Users of a small robot car count wheel turns with their own optical fork sensors, and this piece gives the fork something to see. It sits on the inner end of the wheel's shaft, 5.4 mm round with flats 3.7 mm apart, which runs 7.7 mm from a shoulder to the tip; the gearbox's face is 1.5 mm behind the shoulder, and round the shaft a collar 8 mm across stands 0.4 mm out of that face. The user must be able to shift it along the flats by hand to make room for the fork, and it must then stay put at 240 rpm. The wheel is 65 mm across and one count may be 12 mm of travel at most; the deck above and the floor clearance below leave 17 mm of radius. Make 12,000 a year.

A turn is π × 65 = 204 mm of travel, so at least 18 slots are needed. I take 20, for 10.2 mm a count.

The disc is moulded in black ABS, which blocks the light. It is 25 mm across and 3 mm thick. The slots are 1.1 mm wide and run from 6.8 to 10.3 mm radius, which leaves at least 1 mm of material between them and a closed rim outside.

The socket's walls clear the shaft, and six small crush ribs hold it, 0.2 mm tight. They grip over the middle 1.6 mm of the thickness, so the disc holds anywhere along the flats and can still be shifted. Both faces have the same lead-in, and it goes on either way round.

Against the shoulder it stands 1.5 mm from the gearbox's face and 1.1 mm from the collar. Drawn out flush with the shaft's tip, it leaves 6.2 mm for the fork.

CAD program (FreeCAD, mm):

```python
"""Encoder disc."""

from math import radians, tan

import FreeCAD as App
import Part
from FreeCAD import Vector

DRAFT = 0.6  # degrees, on the socket's walls; the slots and the rim are straight
LEAD_IN = 0.3  # chamfer at the socket's mouths
SHAFT_D = 5.4
SHAFT_FLATS = 3.7
DISC_D, DISC_T, DISC_SLOTS, DISC_SLOT_W, DISC_SLOT_IN, DISC_SLOT_OUT = 25, 3, 20, 1.1, 6.8, 10.3
DISC_GRIP, CRUSH_RIB_D, CRUSH_PITCH = 1.6, 0.6, 2.4  # its crush ribs hold it anywhere along the flats
CRUSH, SLIP = 0.2, 0.1  # the ribs are tight by CRUSH, and the walls clear the shaft by SLIP
ORIGIN, Z = Vector(0, 0, 0), Vector(0, 0, 1)


def lean(height, taper=DRAFT):
    """How far a drafted wall leans over that height."""
    return height * tan(radians(taper))


def flatted(d, flats, height, taper):
    """A cone with two flats, as the shaft has, from its wide end on z = 0."""
    inset = lean(height, taper)
    # the cone's seam is turned to where the flats cut it away
    cone = Part.makeCone(d / 2, d / 2 - inset, height).rotated(ORIGIN, Z, 90)
    outline = Part.makePolygon([
        Vector(-d, -flats / 2, 0),
        Vector(-d, flats / 2, 0),
        Vector(-d, flats / 2 - inset, height),
        Vector(-d, -flats / 2 + inset, height),
        Vector(-d, -flats / 2, 0),
    ])
    return cone.common(Part.Face(outline).extrude(Vector(2 * d, 0, 0)))


def shaft_socket(depth, grip):
    """The disc's room for a TT shaft, right through from z = 0 and alike from both faces: lead-ins, drafted walls, and six crush ribs pointed at both ends."""
    middle = Vector(0, 0, depth / 2)
    walls = flatted(*[size + SLIP + 2 * lean(depth / 2) for size in (SHAFT_D, SHAFT_FLATS)], depth / 2, DRAFT)
    walls = walls.fuse(walls.mirror(middle, Z))

    low, high = (depth - grip) / 2, (depth + grip) / 2
    rib = Part.makeCylinder(CRUSH_RIB_D / 2, grip, Vector(0, 0, low)).fuse([
        Part.makeCone(SLIP / 4, CRUSH_RIB_D / 2, 2 * LEAD_IN, Vector(0, 0, low - 2 * LEAD_IN)),
        Part.makeCone(CRUSH_RIB_D / 2, SLIP / 4, 2 * LEAD_IN, Vector(0, 0, high)),
    ])
    x = (SHAFT_D - CRUSH + CRUSH_RIB_D) / 2
    y = (SHAFT_FLATS - CRUSH + CRUSH_RIB_D) / 2
    on_flats = [rib.translated(Vector(i * CRUSH_PITCH / 2, j * y, 0)) for i in (-1, 1) for j in (-1, 1)]
    # turned to keep the seams inside the wall
    on_rounds = [rib.rotated(ORIGIN, Z, 90).translated(Vector(i * x, 0, 0)) for i in (-1, 1)]
    socket = walls.cut(on_flats + on_rounds)

    mouth = flatted(SHAFT_D + SLIP + 2 * LEAD_IN, SHAFT_FLATS + SLIP + 2 * LEAD_IN, 2 * LEAD_IN, 40)
    return socket.fuse([mouth, mouth.mirror(middle, Z)])


disc = Part.makeCylinder(DISC_D / 2, DISC_T)
slot = Part.makeBox(DISC_SLOT_OUT - DISC_SLOT_IN, DISC_SLOT_W, DISC_T, Vector(DISC_SLOT_IN, -DISC_SLOT_W / 2, 0))
disc = disc.cut([slot.rotated(ORIGIN, Z, i * 360 / DISC_SLOTS) for i in range(DISC_SLOTS)])
# socket for the TT shaft, alike from both faces
disc = disc.cut(shaft_socket(DISC_T, DISC_GRIP))

result = disc.removeSplitter()
Part.show(result)
```
